The control panel of a rotary evaporator gets splashed with water, ethanol and acetone and is wiped with ethanol, so a clear cover must keep liquid out of its display, its two lamps and a key that is pressed through the cover. It lies on a printed sheet 97 × 56 mm and 0.3 mm thick, with 2 mm corners, in a shell recess 97.6 × 56.6 mm and 0.5 mm deep, and may not stand above the shell. From the sheet's centre, the 51.2 × 19.8 mm display window is at (−14.5, 9), the 4 mm lamp holes are at (−41, −13) and (−31, −13), the 6 mm key hole is at (−14, −13), and the fixed 7 mm bush of a 24 mm knob comes through at (31, 6); 2,000 covers are needed a year.

Light and a fingertip's push have to pass, but no liquid. I therefore leave the film whole over display, lamps and key, and pierce it only for the knob's bush.

It is die-cut from clear PET. Ethanol and short splashes of acetone leave PET clear, while polycarbonate would craze under acetone.

The printed sheet takes 0.3 mm of the 0.5 mm recess. A 0.2 mm film fills the rest, 0.15 mm of PET and 0.05 mm of clear adhesive, so its face is level with the shell and a cloth does not catch its edge. Over a 6 mm key hole it gives too little: a fingertip that pushes with 10 N bears on it with about 0.1 MPa, which bows it less than 0.1 mm, and a tactile key needs about 0.25 mm. I therefore ask the designers of sheet and shell to open the key's hole to 16 mm, where the film itself takes less than 2 N for that travel. That leaves 4 mm to the display window and 7 mm to the nearer lamp hole. The outline is the sheet's own, 97 × 56 mm with 2 mm corners, which leaves 0.3 mm to the recess all round. It is glued to the sheet.

The hole is 7.6 mm, 0.3 mm clear of the bush on each side. That gap is not sealed. The knob shields it from splashes, but the panel is upright and the knob's rim stands 1 mm off it, so liquid that runs down the film can still reach the bush and get in, to the board that carries display, lamps and key. I therefore ask the designer of the board, which also carries the knob's encoder, to put a soft silicone washer, 7 × 12 mm and 1.2 mm thick, over the bush behind the shell, where the encoder's body stands 1 mm off the wall and squeezes it by a sixth. The model below has only the film, whose shape neither the 16 mm key hole nor the washer changes.

CAD program (CadQuery, mm):

```python
"""Head film."""

import cadquery as cq

FILM_T = 0.2
BUSH_HOLE = 7.6
HEAD_PANEL = dict(overlay=(97, 56), knob=(31, 6))

panel = HEAD_PANEL

result = (
    cq.Workplane("XY")
    .rect(*panel["overlay"])
    .extrude(FILM_T)
    .edges("|Z")
    .fillet(2)
    .cut(cq.Workplane("XY").center(*panel["knob"]).circle(BUSH_HOLE / 2).extrude(FILM_T))
)
```
